To keep a wafer lift from jumping when its load reverses, a second nut on the greased Tr10 x 2 lead screw takes the push of a spring, which holds the main nut on one flank of the thread. Heights are from the carriage's underside: the spring, 16.4 mm inside and 19.6 mm outside, presses down with 33 N between 25 mm and a roof at 40 mm, in a bore of 21 mm; the main nut ends at 20 mm, with a slot across its top, 5 mm wide, 4 mm deep and centred 1.5 mm behind the axis; to the right of the axis, its thread's groove is centred at 1.25 mm and every 2 mm above. This nut must not turn against the main one, starts 1 mm above it and follows it down as the threads wear over 3 million cycles, at 1,500 rpm; 200 are needed a year.

The nut carries only the spring, but it rubs as far as the main nut does. It is turned from self-lubricating acetal, with 16 mm of thread. Some 6.5 full turns of 28 mm² put the pressure at 33 N / 184 mm² = 0.18 MPa.

A 20 mm collar, 4 mm high, brings the spring's seat to 25 mm and slides in the bore with 0.5 mm all round. Above it, a 16 mm nose centres the spring and ends 3 mm below the roof.

Two dogs, 4 mm long, reach 3 mm into the main nut's slot and leave 1 mm below them for wear. They are 4.75 mm wide in a 5 mm slot, free to slide, and the play is worth less than 0.01 mm of height. An 11 mm bore between them keeps them off the screw.

The dogs sit 1.5 mm off the axis and are milled at a set angle to the thread. Fitted half a turn out, the nut would stand 1 mm too high or too low, and the gap for wear would be wrong.

The model, in build123d:

```python
"""Take-up nut; z = 0 is its collar's underside, 21 mm above the carriage's."""

import math
from build123d import *

UP = (0, 0, 1)
DOWN = (0, 0, -1)
PLATE_T = 12.7
LEAD_IN = 0.4
BULKHEAD_Z = 101.6
BULKHEAD_TOP = BULKHEAD_Z + PLATE_T
CARRIAGE_Z = 145
LEAD = 2
NUT_CORE = 8
NUT_ROOT = 10.5
THREAD_ANGLE = 30
THREAD_TIP = 0.65  # the groove's floor in screw and nuts, for 0.1 of backlash that the spring takes up
RETAINER_T = 4
SHOULDER_Z = BULKHEAD_TOP - RETAINER_T
NUT_D, NUT_NOSE_D, NUT_BODY_H = 20, 16, 16
DOG_W, DOG_H, DOG_PLAY, DOG_CLEARANCE = 5, 4, 1, 0.25  # the take-up nut follows wear by DOG_PLAY
DOG_OFFSET = 1.5  # off the axis, the dogs enter one way round only; dogs and slot are cut at a set angle to their threads
NUT_H = NUT_BODY_H + DOG_H
TAKE_UP_COLLAR, TAKE_UP_H = 4, 16
TAKE_UP_Z = CARRIAGE_Z + NUT_H + DOG_PLAY
DOG_BORE = 11  # the dogs clear the thread
NUT_LEAD_IN = (DOG_BORE - NUT_CORE) / 2
PULLEY_TEETH = 75
BELT_ANGLE = 27
SCREW_TURN = BELT_ANGLE + 90 + 15 * 360 / PULLEY_TEETH
CREST_Z = SHOULDER_Z + LEAD * (0.5 - SCREW_TURN / 360)  # where a crest of the lead screw faces +x
ABOVE, BELOW = (Align.CENTER, Align.CENTER, Align.MIN), (Align.CENTER, Align.CENTER, Align.MAX)


def seats(points, outward):
    """Places on a face, with z along its outward normal."""
    return [Plane(origin=point, z_dir=outward).location for point in points]


def level(pattern, z, outward=UP, x=0, y=0):
    """A pattern of (x, y) about a centre, on a level face."""
    return seats([(x + u, y + v, z) for u, v in pattern], outward)


def bore(places, d, depth):
    """Through or flat-bottomed holes."""
    with Locations(*places):
        Cylinder(d / 2, depth, align=BELOW, mode=Mode.SUBTRACT)


def lead_in(places, d, size=LEAD_IN):
    with Locations(*places):
        Cone(d / 2, d / 2 + size, size, align=BELOW, mode=Mode.SUBTRACT)


def trapezoid_thread(root_d, crest_d, phase, start, end):
    """Cuts a right-hand groove from z = start to end; it faces +x at z = phase."""
    mouth = crest_d / 2 + math.copysign(0.2, crest_d - root_d)
    half = THREAD_TIP / 2 + abs(mouth - root_d / 2) * math.tan(math.radians(THREAD_ANGLE / 2))
    with BuildSketch(Plane.XZ, mode=Mode.PRIVATE) as section:
        Polygon((root_d / 2, -THREAD_TIP / 2), (mouth, -half), (mouth, half), (root_d / 2, THREAD_TIP / 2), align=None)
    with BuildLine(mode=Mode.PRIVATE) as path:
        Helix(LEAD, LEAD, root_d / 2)
    turn = sweep(section.sketch, path.line, is_frenet=True, mode=Mode.PRIVATE)
    for k in range(math.floor((start - phase) / LEAD - 0.5), math.ceil((end - phase) / LEAD + 0.5)):
        add(Pos(0, 0, phase + k * LEAD) * turn, mode=Mode.SUBTRACT)


CENTRE = [(0, 0)]

with BuildPart() as nut:
    Cylinder(NUT_D / 2, DOG_H, align=BELOW)
    with Locations((0, DOG_OFFSET, 0)):
        Box(2 * NUT_D, DOG_W - DOG_CLEARANCE, DOG_H, align=BELOW, mode=Mode.INTERSECT)
    Cylinder(NUT_D / 2, TAKE_UP_COLLAR, align=ABOVE)
    Cylinder(NUT_NOSE_D / 2, TAKE_UP_H, align=ABOVE)
    Hole(NUT_CORE / 2)
    bore(level(CENTRE, 0), DOG_BORE, DOG_H)
    lead_in(level(CENTRE, TAKE_UP_H) + level(CENTRE, 0, DOWN), NUT_CORE, NUT_LEAD_IN)
    trapezoid_thread(NUT_ROOT, NUT_CORE, CREST_Z - TAKE_UP_Z, 0, TAKE_UP_H)

result = nut.part
```
